Design the outer half of a small slip clutch that protects the gears of a model truck when a wheel jams. It is driven by an 8-tooth pinion, module 1 and 20 degrees, on an axis 16 mm away, and must turn three times slower. Its partner is a hub fixed to the same 4.7 mm shaft: 16.8 mm across, 6.5 long, with four sprung noses that reach a radius of 9.0 mm at 75, 105, 255 and 285 degrees, their flanks 28 degrees off the tangent. Below 0.25 N m the two turn together; above it the noses must click over, either way. Both sit in a gap of 8.2 mm between two cheeks, dry and open to dust. Nine a year; one of them, in the steering, meshes with a 24-tooth gear 24 mm away instead.

Three times slower than 8 teeth means 24, and module 1 then gives the 16 mm centre distance. The ring is a toothed cup, so the hub fits inside it and the whole clutch takes no more length than a plain gear: 7.8 mm.

A web 1.2 mm thick closes one end and runs freely on the shaft through a 4.9 mm hole. The bore is 17.2 mm across, which clears the hub by 0.2 mm all round. Twelve notches, 30 degrees apart, are the coarsest spacing that lets all four noses drop in together. They are 0.2 mm deeper than the noses reach, have the same 28 degree flanks on both sides, and leave 1.4 mm of wall behind them.

It is sintered in PA12, standing on its axis so that all teeth come out alike. At 0.25 N m a tooth sees 0.25 / 0.012 = 21 N. The slipping torque depends on friction and has to be tried on the printed pair.

CAD program (build123d, mm):

```python
"""Clutch ring. A toothed cup that runs on the shaft; the hub's noses click over its notches at full lock, or when a wheel is wedged."""

import math
from build123d import *

THICK = 7.8
HOLE = 4.9
PRESSURE_ANGLE, ADDENDUM, DEDENDUM, BACKLASH = 20, 0.85, 1.1, 0.24
GEAR_FACE = 3.8
CLUTCH_R, CLUTCH_WEB, CLUTCH_PLAY, CLUTCH_NOTCHES = 8.6, 1.2, 0.2, 12
CLUTCH_REACH = 75
CLUTCH_NOSE = 0.4
CLUTCH_FLANK = 28


def flank_angle(teeth, radius):
    """Half the angle that an involute tooth takes up at that radius."""
    involute = lambda a: math.tan(a) - a
    base = teeth / 2 * math.cos(math.radians(PRESSURE_ANGLE))
    return (math.pi - BACKLASH) / 2 / teeth + involute(math.radians(PRESSURE_ANGLE)) - involute(math.acos(min(base / radius, 1)))


def toothed(teeth, flank):
    """A gear's outline from three (radius, half angle) points of a flank, root first; a tooth lies on +X."""
    at = lambda r, a: (r * math.cos(a), r * math.sin(a))
    step, (root, _, tip) = 2 * math.pi / teeth, flank
    with BuildSketch() as outline:
        with BuildLine():
            for a in (k * step for k in range(teeth)):
                ThreePointArc(*[at(r, a - half) for r, half in flank])
                Line(at(tip[0], a - tip[1]), at(tip[0], a + tip[1]))
                ThreePointArc(*[at(r, a + half) for r, half in flank[::-1]])
                Line(at(root[0], a + root[1]), at(root[0], a + step - root[1]))
        make_face()
    return outline.sketch


def spur_outline(teeth):
    return toothed(teeth, [(r, flank_angle(teeth, r)) for r in (teeth / 2 - DEDENDUM, teeth / 2, teeth / 2 + ADDENDUM)])


def detent(tip):
    """A wedge that points along +X."""
    half = 1 / math.tan(math.radians(CLUTCH_FLANK))
    with BuildSketch() as wedge:
        Polygon((tip, 0), (tip - 1, half), (tip - 1, -half), align=None)
    return wedge.sketch


with BuildPart() as ring:
    extrude(spur_outline(24), amount=GEAR_FACE / 2, both=True)
    with BuildSketch():
        Circle(CLUTCH_R + 2)
    extrude(amount=THICK / 2, both=True)
    with BuildSketch(Plane.XY.offset(THICK / 2)):
        Circle(CLUTCH_R)
        with PolarLocations(0, CLUTCH_NOTCHES, CLUTCH_REACH):
            add(detent(CLUTCH_R + CLUTCH_NOSE + CLUTCH_PLAY))
    extrude(amount=CLUTCH_WEB - THICK, mode=Mode.SUBTRACT)
    Cylinder(HOLE / 2, THICK, mode=Mode.SUBTRACT)

result = ring.part
```
